- Link between a fuse tube and its hinge. It folds to drop the tube, carries 200 A and clamps the fuse link's tail.
- Datum: journal axis; x down, z away from the insulator, y along the axis.
- Hinge cheeks: y = ±24. Journal pin 10 mm, fixed by a 4 mm cross pin.
- Contact fingers at z = −12, x = −11 to −2, y = 11.75 to 23.5 each side, 40 N each; to be touched only near the closed position.
- Tube ferrule: two ears 13.8 apart on a 6 mm pin at x = −31, z = 12; its stop block rests at z = 22, x = −18 to −10.
- A flipper 21 wide turns on the journal between the fingers.
- Tail clamp: M6 bolt from the −z side, washer 18 across.
- Hook stick: 15 mm prong, lifts 1.1 kg.
- Swing ends on hinge lugs at y = 17 to 24.
- Thrust 110 N. 3,000 a year.

So many functions around one axis suit an investment casting. Brass conducts, and silver plating keeps the cam contacts good.

The body is a fork 47.6 mm wide, 0.4 mm less than the space between the cheeks. The 22 mm gap in it takes the flipper. Each prong has a cam of 9 mm radius set 5 mm up and 3 mm inward from the journal. It reaches z = −12 when closed, and as the trunnion turns it draws back from the finger, so the fingers rub only briefly. The prongs' flat tops land on the hinge lugs.

A 13 mm web fits between the ferrule's ears with 0.4 mm a side and carries the toggle hole and the nose under the stop block. The lifting eye is a 5 mm ring with a 21 mm bore, partly overlapped by the clamp cup but still passing the prong.

The cup, 18.5 mm inside and 6 mm deep, keeps the tail strands under the washer and is open toward the flipper. Journal, toggle, cross-pin and M6 holes are machined after casting.

The part in CadQuery (millimetres):

```python
"""Trunnion."""

import cadquery as cq

TOGGLE_X, TOGGLE_Z = -31, 12  # toggle pin, from the journal: 10 off the line of thrust, so that it folds
TAP_DRILL, RUN_OUT = {4: 3.3, 5: 4.2, 6: 5, 8: 6.8}, 3.5
PIN_D = 4
EDGE = 1
BLEND = 0.8
HINGE_W = 64
CHEEK_T = 8
THROAT = HINGE_W / 2 - CHEEK_T  # inner face of a cheek
CAM_R = 9
CAM_AT = (-5, -3)
FORK_W = 22
WEB_W = 13
TRUNNION_W = 2 * THROAT - 0.4  # 0.2 of play at each cheek, which leads the tube's top to within 12 of the middle
JOURNAL_SEAT, TOGGLE_HOLE = 10.1, 6.1
ANVIL_X, BRIDGE_X, FORK_TOP, NOSE_TOP = -10, -22, 5, 22
EYE_AT, EYE_D, EYE_WIRE = (-42, -5), 26, 5
CLAMP_X = -22.5
CLAMP_Z = -12
CLAMP_DEPTH = 17.5
CUP_D, CUP_OUTSIDE, CUP_DEPTH, CUP_FLOOR = 18.5, 23, 6, 6  # walls in the tail under the clamp's washer
GROOVE_W = 9
EAR_R = 7
BLOCK_L = 8
CLAMP_SEAT = cq.Workplane("XY", origin=(CLAMP_X, 0, CLAMP_Z))


def trunnion_casting():
    heel = EYE_AT[0] + EYE_D / 2

    # fork with two contact cams, which the fingers push open and soon leave
    profile = (
        cq.Sketch()
        .push([(BRIDGE_X / 2, (FORK_TOP - CAM_R) / 2)])
        .rect(-BRIDGE_X, CAM_R + FORK_TOP)
        .reset()
        .vertices()
        .fillet(2)
        .reset()
        .push([(0, 0), CAM_AT])
        .circle(CAM_R)
        .reset()
        .clean()
    )
    fork = (
        cq.Workplane("XZ", origin=(0, TRUNNION_W / 2, 0))
        .placeSketch(profile)
        .extrude(TRUNNION_W)
        .faces("|Y")
        .edges()
        .chamfer(EDGE)
    )

    # bridge
    bridge = (
        cq.Workplane("XY", origin=(BRIDGE_X / 2, 0, 0))
        .box(-BRIDGE_X, FORK_W, 2 * CAM_R)
        .edges("|Y")
        .fillet(2)
    )
    gap = cq.Workplane("XY", origin=(ANVIL_X, 0, 0)).box(
        3 * CAM_R, FORK_W, 3 * CAM_R, centered=(False, True, True)
    )

    # web with toggle boss and stop nose
    web = (
        cq.Workplane("XZ", origin=(0, WEB_W / 2, 0))
        .polyline([
            (ANVIL_X, -CAM_R), (ANVIL_X, NOSE_TOP), (ANVIL_X - BLOCK_L, NOSE_TOP),
            (BRIDGE_X, TOGGLE_Z + 5), (TOGGLE_X, TOGGLE_Z + 5),
            (TOGGLE_X, TOGGLE_Z - 5), (heel, 0), (heel, -CAM_R),
        ])
        .close()
        .extrude(WEB_W)
        .moveTo(TOGGLE_X, TOGGLE_Z)
        .circle(EAR_R)
        .extrude(WEB_W)
    )
    web_roots = cq.selectors.BoxSelector(
        (BRIDGE_X - 1, -WEB_W / 2 - 1, 2 - CAM_R),
        (ANVIL_X - 2, WEB_W / 2 + 1, CAM_R + 1),
    )
    body = fork.union(bridge).cut(gap).union(web).edges(web_roots).fillet(BLEND)

    # lifting eye
    eye = (
        cq.Workplane(obj=cq.Solid.makeTorus(EYE_D / 2, EYE_WIRE / 2))
        .rotate((0, 0, 0), (0, 0, 1), 15)
        .rotate((0, 0, 0), (1, 0, 0), 90)
        .translate((EYE_AT[0], 0, EYE_AT[1]))
    )

    # cup of the clamp
    cup = (
        CLAMP_SEAT.workplane(offset=CUP_FLOOR)
        .circle(CUP_OUTSIDE / 2)
        .extrude(-(CUP_FLOOR + CUP_DEPTH))
    )

    # its hollow, open toward the flipper
    hollow = CLAMP_SEAT.circle(CUP_D / 2).extrude(-2 * CUP_DEPTH)
    groove = CLAMP_SEAT.rect(CUP_D, GROOVE_W, centered=(False, True)).extrude(-2 * CUP_DEPTH)

    return body.union(eye).union(cup).cut(hollow.union(groove))


journal_and_toggle = (
    cq.Workplane("XZ", origin=(0, TRUNNION_W, 0))
    .circle(JOURNAL_SEAT / 2)
    .moveTo(TOGGLE_X, TOGGLE_Z)
    .circle(TOGGLE_HOLE / 2)
    .extrude(2 * TRUNNION_W)
)
clamp_bore = CLAMP_SEAT.circle(6 / 2).extrude(CLAMP_DEPTH)
clamp_tap = CLAMP_SEAT.circle(TAP_DRILL[6] / 2).extrude(CLAMP_DEPTH + RUN_OUT)
cross_pin = (
    cq.Workplane("YZ", origin=(CAM_R + 1, (FORK_W + TRUNNION_W) / 4, 0))
    .circle(PIN_D / 2)
    .extrude(-HINGE_W)
)

result = (
    trunnion_casting()
    .cut(journal_and_toggle)
    .cut(clamp_bore)
    .cut(clamp_tap)
    .cut(cross_pin)
)
```
